The foot of a table-top figure. It closes the cage above it and carries the electronics. Datum: centre of the underside, z up, bearings from +x, s along bearing 45°. Sizes in mm.

- Cage: posts every 45° from 0°, 104 across, wall 3, standing at z 7. Screw pilots 2.3 wide, 8 deep, at radius 49 on 45/135/225/315°.
- Driver board, 60 × 63, upright along s, back face 7.4 toward 315°. Holes: s -31.5 and 19.5 at z 13.5; s -21 and 3.5 at z 45.
- Controller board, 52 × 44, back face 4.4 toward 135°. Holes: s -21 and 3.5, at z 20 and 45.
- Solder tails stand 2 behind both boards.
- Power socket: M8 barrel, 13 mm nut, on bearing 112.5°, z 20, flange seat 44 out. The plug pushes inward with 50 N.
- Footprint up to 120. Indoors, 40 °C. 25 a year.

Nothing here gets hot, so PLA will do, printed upright on the flat underside. The foot is a sixteen-sided rim 105 mm across and 7 mm high, 0.5 mm proud of the cage all round. A bridge 40 mm wide and 5 mm thick crosses it along 45°.

Two ribs on the bridge carry both boards back to back, and two stubs hold the driver board's lower corners. Ribs and stubs step back behind the boards to clear the solder tails.

The socket's lug is 3.5 mm thick and 17 mm wide, with a 3.6 mm heel on the inside. Above the heel, 50 N × 9.4 mm over 34.7 mm³ gives 14 N/mm² across the layers, which PLA bears.

Four countersunk screws go up into the cage, their heads sunk clear of the table. Low pilots behind the other four posts centre the cage with 0.15 mm of play.

CAD program (FreeCAD, mm):

```python
"""Base."""

import math
import FreeCAD as App
import Part
from FreeCAD import Vector

SIDES = 8
STEP = 360 / SIDES
HALF = math.radians(STEP / 2)
POSTS = [k * STEP for k in range(SIDES)]
SQUARE_POSTS, DIAGONAL_POSTS = POSTS[0::2], POSTS[1::2]
BASE_PLAN = (52.5, 13.2)
CAGE_PLAN = (52, 13)
WALL = 3
PLAY = 0.15
BASE_H = 7
FRAME_CLEAR = 3.3
SMALL_SCREW = (2.2, 6.5, 4.2, 1.8)
SMALL_PILOT = 1.75
FOOT_SCREW_R = 49
FOOT_RECESS_D, FOOT_RECESS_H, NOTCH_W, NOTCH_H = 8.4, 1, 5, 2.6
RIM_W, BRIDGE_W, BRIDGE_H, BRIDGE_BEARING = 6, 40, 5, 45
GROOVE_Z, GROOVE = 3.6, 0.5
DRIVER_Q = 7.4
CONTROL_Q = -4.4
STUB_S, STUB_Z, STUB_H = (-31.5, 19.5), 13.5, 26
RIB_S, RIB_Z, RIB_W, RIB_BACK = (-21, 3.5), (20, 45), 6, 3
JACK_BEARING, JACK_R, JACK_Z, JACK_LUG_T, JACK_LUG_W, JACK_FOOT = 112.5, 44, 20, 3.5, 17, 3.6
JACK_NUT = (8, 13, 4)  # thread, across flats, height


def outline(plan, inset=0, z=0):
    """The sixteen-cornered wire of a plan, or of the line that runs inset inside it."""
    reach, post = plan[0] - inset, plan[1] - 2 * inset * math.tan(HALF / 2)
    points = [polar(bearing, reach, side * post / 2, z) for bearing in POSTS for side in (-1, 1)]
    return Part.makePolygon(points + points[:1])


def polar(bearing, out, side=0, z=0):
    """The point that lies out along a bearing and side to its left."""
    c, s = math.cos(math.radians(bearing)), math.sin(math.radians(bearing))
    return Vector(out * c - side * s, out * s + side * c, z)


def facing(bearing, out, side=0, z=0):
    """An upright plane that looks outward along a bearing, y up."""
    return App.Placement(polar(bearing, out, side, z), App.Rotation(bearing + 90, 0, 90))


def radial(bearing, side=0):
    """The upright plane through the axis, or side to its left: x outward along a bearing, y up."""
    return App.Placement(polar(bearing, 0, side), App.Rotation(bearing, 0, 90))


def prism(plane, points, start, end):
    """A polygon on a plane, extruded from start to end along the plane's normal."""
    corners = [plane.multVec(Vector(x, y, start)) for x, y in points]
    face = Part.Face(Part.makePolygon(corners + corners[:1]))
    return face.extrude(plane.Rotation.multVec(Vector(0, 0, end - start)))


# rim with a fine groove round it, and the bridge
sections = [outline(BASE_PLAN, inset, z) for z, inset in (
    (0, 0), (GROOVE_Z, 0), (GROOVE_Z + 0.1, GROOVE), (GROOVE_Z + 0.2 + GROOVE, 0), (BASE_H, 0))]
base = Part.makeLoft(sections, True, True)

opening = Part.Face(outline(BASE_PLAN, RIM_W)).extrude(Vector(0, 0, BASE_H))
bosses = [Part.makeCylinder(FOOT_RECESS_D / 2 + 1, BASE_H, polar(post, FOOT_SCREW_R)) for post in DIAGONAL_POSTS]
jack_seat = Part.makeBox(2 * RIM_W, JACK_LUG_W, BASE_H, Vector(JACK_R - JACK_LUG_T - JACK_FOOT, -JACK_LUG_W / 2, 0))
jack_seat.rotate(Vector(0, 0, 0), Vector(0, 0, 1), JACK_BEARING)
base = base.cut(opening.cut(bosses + [jack_seat])).removeSplitter()

strip = Part.makeBox(3 * BASE_PLAN[0], BRIDGE_W, BRIDGE_H, Vector(-1.5 * BASE_PLAN[0], -BRIDGE_W / 2, 0))
strip.rotate(Vector(0, 0, 0), Vector(0, 0, 1), BRIDGE_BEARING)
bridge = Part.Face(outline(BASE_PLAN, 1)).extrude(Vector(0, 0, BRIDGE_H)).common(strip)
base = base.fuse(bridge).removeSplitter()

# screw recesses, which notch the rim
recess_r = FOOT_RECESS_D / 2
base = base.cut([Part.makeCylinder(recess_r, FOOT_RECESS_H, polar(post, FOOT_SCREW_R)) for post in DIAGONAL_POSTS]).removeSplitter()
screws = []
for post in DIAGONAL_POSTS:
    hole = Part.makeCylinder(FRAME_CLEAR / 2, BASE_H, polar(post, FOOT_SCREW_R, 0, FOOT_RECESS_H))
    sink = Part.makeCone(0, recess_r, recess_r, polar(post, FOOT_SCREW_R, 0, FOOT_RECESS_H + recess_r), Vector(0, 0, -1))
    screws.append(hole.fuse(sink))
base = base.cut(screws).removeSplitter()
notch = [(-NOTCH_W / 2, 0), (NOTCH_W / 2, 0), (NOTCH_W / 2, NOTCH_H - 0.8), (NOTCH_W / 2 - 0.8, NOTCH_H),
         (-NOTCH_W / 2 + 0.8, NOTCH_H), (-NOTCH_W / 2, NOTCH_H - 0.8)]
base = base.cut([prism(facing(post, BASE_PLAN[0]), notch, -1.2, 0) for post in DIAGONAL_POSTS]).removeSplitter()

# pilots that centre the cage behind four posts
pilot = CAGE_PLAN[0] - WALL - PLAY
profile = [(pilot - 2.2, BASE_H), (pilot, BASE_H), (pilot, BASE_H + 2), (pilot - 0.8, BASE_H + 2.8), (pilot - 2.2, BASE_H + 2.8)]
base = base.fuse([prism(radial(post), profile, -3, 3) for post in SQUARE_POSTS]).removeSplitter()

# stubs behind the lower corners of the driver board
across = BRIDGE_BEARING - 90
profile = [(0, BRIDGE_H), (DRIVER_Q, BRIDGE_H), (DRIVER_Q, STUB_Z + 4), (RIB_BACK + 1, STUB_Z + 4), (RIB_BACK + 1, STUB_H), (0, STUB_H)]
base = base.fuse([prism(radial(across, s), profile, -4.5, 4.5) for s in STUB_S]).removeSplitter()

# two ribs that carry both boards back to back
low, high, pad = *RIB_Z, RIB_W / 2
front, back = DRIVER_Q - RIB_BACK, CONTROL_Q + RIB_BACK
profile = [(CONTROL_Q, BRIDGE_H), (front, BRIDGE_H), (front, high - pad - RIB_BACK), (DRIVER_Q, high - pad), (DRIVER_Q, high + pad), (CONTROL_Q, high + pad),
           (CONTROL_Q, high - pad), (back, high - pad - RIB_BACK), (back, low + pad), (CONTROL_Q, low + pad)]
base = base.fuse([prism(radial(across, s), profile, -RIB_W / 2, RIB_W / 2) for s in RIB_S]).removeSplitter()

profile = [(STUB_S[0], BRIDGE_H), (STUB_S[1], BRIDGE_H), (STUB_S[1], STUB_H), (STUB_S[0], STUB_H)]
base = base.fuse(prism(facing(across, 0), profile, 0, WALL)).removeSplitter()

driver_holes = [(s, STUB_Z) for s in STUB_S] + [(s, high) for s in RIB_S]
base = base.cut([Part.makeCylinder(SMALL_PILOT / 2, SMALL_SCREW[1] - 0.6, polar(across, DRIVER_Q, s, z), polar(across, -1))
                 for s, z in driver_holes]).removeSplitter()
control_holes = [(s, z) for s in RIB_S for z in RIB_Z]
base = base.cut([Part.makeCylinder(SMALL_PILOT / 2, SMALL_SCREW[1] - 0.5, polar(across, CONTROL_Q, s, z), polar(across, 1))
                 for s, z in control_holes]).removeSplitter()

# lug for the 5.5 x 2.1 power socket, M8 x 1
half = JACK_LUG_W / 2
right = polar(JACK_BEARING, JACK_R, -half, JACK_Z)
top = polar(JACK_BEARING, JACK_R, 0, JACK_Z + half)
left = polar(JACK_BEARING, JACK_R, half, JACK_Z)
foot_left = polar(JACK_BEARING, JACK_R, half, BASE_H)
foot_right = polar(JACK_BEARING, JACK_R, -half, BASE_H)
wire = Part.Wire([
    Part.Arc(right, top, left).toShape(),
    Part.LineSegment(left, foot_left).toShape(),
    Part.LineSegment(foot_left, foot_right).toShape(),
    Part.LineSegment(foot_right, right).toShape(),
])
lug = Part.Face(wire).extrude(polar(JACK_BEARING, -JACK_LUG_T))
lug = lug.cut(Part.makeCylinder(JACK_NUT[0] / 2 + PLAY, JACK_LUG_T + 2, polar(JACK_BEARING, JACK_R + 1, 0, JACK_Z), polar(JACK_BEARING, -1)))
base = base.fuse(lug).removeSplitter()
heel = JACK_R - JACK_LUG_T
profile = [(heel - JACK_FOOT, BASE_H), (heel, BASE_H), (heel, BASE_H + JACK_FOOT)]
base = base.fuse(prism(radial(JACK_BEARING), profile, -JACK_LUG_W / 2, JACK_LUG_W / 2)).removeSplitter()

result = base
Part.show(result)
```
